The outer cover of a robot's drive wheel keeps the track on and is the first thing to touch the floor in a side landing, from −40 to +55 °C. Heights are from the wheel hub's outer face: the axle's 7.5 mm nose ends at 2 mm and takes an M5 screw with a 12 mm washer, the drum's mouth ends at 8.7 mm, 83 mm in bore with a bead of 82 mm between 7 and 7.5 mm, and the track's edge runs at 8.5 mm, from 43 mm radius outward. Nothing may stand more than 34 mm beyond the hub's face, and 400 covers are needed a year.

The cover has to fold in a side landing and spring back, so it is a thin shell of TPU, 64 Shore D, injection moulded with walls of about 1.5 mm.

Its rim is 105 mm across and starts at 8.7 mm, so it stands beside the track's edge with 0.2 mm of play and stops the belt from walking off.

A lip inside the rim enters the drum's mouth. Its barb, 82.8 mm across, snaps behind the 82 mm bead and keeps the edge from lifting. It is low enough to strip off the mould's core.

In the middle a cup sinks to the axle's end. Its floor is 2 mm thick, the height of the nose, so the washer stops on metal and doesn't crush the plastic. The cup's mouth stands at 18 mm. In a side landing it folds through about 6.5 mm before the floor meets the rim, which passes the blow to the track's edge. The screw's head lies 12 mm deep, out of reach of the floor.

The model, in FreeCAD:

```python
"""Wheel dome."""

import math

import FreeCAD as App
import Part
from FreeCAD import Vector

SEAT_R = 43
DISC_R = 52.5
BARREL_END = 127.2
DOME_TOP = 136.5
RING_R, CUP_R = 30, 7.5
HUB_OUT = 118.5
CUP_FLOOR = 120.5
NOSE_D = 7.5


def outline(points, rounds=None):
    """A polygon; rounds gives the radius of single corners, by their index."""
    rounds = rounds or {}
    corners = []
    for k, p in enumerate(points):
        if k not in rounds:
            corners.append([p])
            continue
        r = rounds[k]
        back = (points[k - 1] - p).normalize()
        ahead = (points[(k + 1) % len(points)] - p).normalize()
        half = back.getAngle(ahead) / 2
        reach = r / math.tan(half)
        middle = p + (back + ahead).normalize() * (r / math.sin(half) - r)
        corners.append([p + back * reach, middle, p + ahead * reach])
    edges = []
    for k, corner in enumerate(corners):
        edges.append(Part.LineSegment(corners[k - 1][-1], corner[0]).toShape())
        if len(corner) == 3:
            edges.append(Part.Arc(*corner).toShape())
    return Part.Face(Part.Wire(edges))


def section(points, datum=0, rounds=None):
    """The half section of a round piece from (radius, place); datum is the place of its origin."""
    return outline([Vector(r, 0, z - datum) for r, z in points], rounds)


BARREL_WALL = 1.5
BEAD = 0.5
BEAD_AT = 125.5
WAIST_R = SEAT_R - BARREL_WALL
DOME_WALL, LIP_R, LIP_END, CROWN = 1.5, WAIST_R - BEAD - 0.05, 123.5, 133.3
DOME_LIP = [(LIP_R + 0.1, BARREL_END + 2.6), (LIP_R, BEAD_AT - 0.1), (LIP_R + BEAD - 0.05, BEAD_AT - BEAD - 0.1), (LIP_R - 0.3, LIP_END), (LIP_R - 1.3, LIP_END), (LIP_R - 1.5, BARREL_END + 2.8)]


def dome_inside(top):
    return [(48.5, BARREL_END), (47.5, BARREL_END + 1.2), *DOME_LIP, (RING_R + 3, CROWN - 2.2), (RING_R - 1.9, CROWN - 2.2), (RING_R - 2.1, top - 0.8 - DOME_WALL),
            (CUP_R + DOME_WALL, top - DOME_WALL), (CUP_R + DOME_WALL - 0.3, HUB_OUT), (NOSE_D / 2 + 0.15, HUB_OUT)]


top = DOME_TOP

outside = [(NOSE_D / 2 + 0.2, CUP_FLOOR), (CUP_R - 0.3, CUP_FLOOR), (CUP_R, top), (RING_R - 0.6, top - 0.8), (RING_R - 0.4, CROWN - 0.9), (RING_R + 0.6, CROWN - 0.9),
           (RING_R + 0.8, CROWN), (40, CROWN - 1.3), (48, BARREL_END + 2.6), (DISC_R - 0.1, BARREL_END + 2.8), (DISC_R, BARREL_END)]
profile = section(outside + dome_inside(top), HUB_OUT, {1: 0.8, 2: 1.5, 3: min(1.2, (top - CROWN) / 2), 7: 70, 8: 2, 9: 2})
shell = profile.revolve(Vector(0, 0, 0), Vector(0, 0, 1), 360)

result = shell
Part.show(result)
```
